- Job: let a hard plastic clamp grip a car-charging cord without slipping or cutting its jacket. The clamp hangs the cord on a retractor rope.
- Cord: round, 16 mm across.
- Clamp: two halves that close to a bore of 18.2 mm, 38 mm long at its shortest. Inside, it bears mainly on three ribs up to 2 mm wide, one in the middle and one 10 mm to each side.
- Load: a rope pull of up to 50 N, mostly across the cord.
- The cord's plug is fitted after this part, so one end of the cord is still free.
- Rain, sun, -30 to 50 °C.
- Quantity: 4,000 a year.

The gap between cord and clamp is (18.2 - 16) / 2 = 1.1 mm. A rubber wall of 1.5 mm fills it and is squeezed by 0.4 mm, or 27%, which gives the grip and spreads the ribs' pressure over the jacket.

A plain tube is enough: 16 mm inside, 19 mm outside, sawn to length from EPDM, which stands sun, rain and frost. It needs no mould. It also needs no slit, because it is pushed on before the plug, and a closed tube can't drop off while the clamp is open.

At 34 mm it reaches 6 mm past the outer ribs, so they can't bite on its ends. It still stays 2 mm inside the clamp at each end.

The model, in FreeCAD:

```python
"""Clamp shim."""

import FreeCAD as App
import Part
from FreeCAD import Vector

CORD_D, SHIM_T, SHIM_L = 16, 1.5, 34

outer = CORD_D + 2 * SHIM_T
inner = CORD_D
length = SHIM_L

piece = Part.makeCylinder(outer / 2, length)
piece = piece.cut(Part.makeCylinder(inner / 2, length))

result = piece
Part.show(result)
```
